Each of a rover's twelve gear units has a pair of output bearings that must be held in their housing and kept free of abrasive dust. One piece should do both.

Measure outward from the bearings' outer face.
- The outer rings are 68 mm across outside and about 64 mm inside.
- The housing's end face is at 1.0 mm. It is 80 mm in diameter, with a 68 mm bore and nine 3.2 mm holes on a 74 mm circle for through screws.
- The shaft is 58 mm across. A bought lip seal, 58 × 65 × 2.5, runs on it.
- In half of the units a turning flange, 67 mm across, starts at 4.5 mm. In the others a flat stop plate is screwed against our piece.

The bearings may have no end play. A shim behind them is chosen so that the piece stands 0.04 to 0.09 mm off the housing before tightening. The worst tipping moment on the bearings is 104 N m. We need 24 a year.

Two faces matter here: the one that presses on the rings and the one that meets the housing. I turn both in one chucking from 6061-T6 bar, so the step between them is true, then part off, face, and drill the holes on the mill.

A spigot of 67.95 mm enters the bore and stands 1.04 mm proud of the flange. With the housing face at 1.0 mm, that gives the least pinch of 0.04 mm, and the shim covers the rest of the range.

The seal presses into a 65 mm bore from the bearing side. An inner lip, 1 mm thick with a 59 mm bore, stops it from coming out and leaves a 0.5 mm gap round the shaft that keeps coarse grit off it.

The flange is 80 mm across and the whole piece ends at 3.5 mm, 1 mm clear of the turning flange. If it took all 104 N m, the worst screw would carry 4 × 104 / (9 × 0.074) = 625 N.

CAD program (CadQuery, mm):

```python
"""Seal retainer. z = 0 is the bearings' outer face and z points toward the bearings, so the brief's outward distances are negative here."""

import cadquery as cq

RING_D = 80
RING_PCD = 74
RING_SCREWS = 9
SPIGOT_D = 65
OUT_OD = 68
SEAL_D = 58
SEAL_W = 2.5
RETAINER_T = 3.5
FIT = 0.04  # comes off a plain pilot
SEAT_FIT = 0.01  # interference of a bearing ring that a shoulder and a nut or retainer also hold
HOUSING_FACE = -1
RETAINER_NIP = 0.04
HOUSING_SEAT = OUT_OD - SEAT_FIT
SEAL_RETAINER = [(RING_D, -RETAINER_T), (RING_D, HOUSING_FACE), (HOUSING_SEAT - FIT, HOUSING_FACE), (HOUSING_SEAT - FIT, RETAINER_NIP),
                 (SPIGOT_D, RETAINER_NIP), (SPIGOT_D, -SEAL_W), (SEAL_D + 1, -SEAL_W), (SEAL_D + 1, -RETAINER_T)]

result = (
    cq.Workplane("XZ")
    .polyline([(d / 2, z) for d, z in SEAL_RETAINER])
    .close()
    .revolve(360, (0, 0, 0), (0, 1, 0))
)

# Ring rim, then the outer and inner edges of the spigot
result = result.edges(cq.selectors.RadiusNthSelector(-1)).chamfer(0.2)
result = result.faces(">Z").edges(cq.selectors.RadiusNthSelector(-1)).chamfer(0.3)
result = result.faces(">Z").edges(cq.selectors.RadiusNthSelector(0)).chamfer(0.2)

# Screw holes
result = (
    result.copyWorkplane(cq.Workplane("XY", origin=(0, 0, HOUSING_FACE)))
    .polarArray(RING_PCD / 2, 0, 360, RING_SCREWS)
    .hole(3.2)
)
```
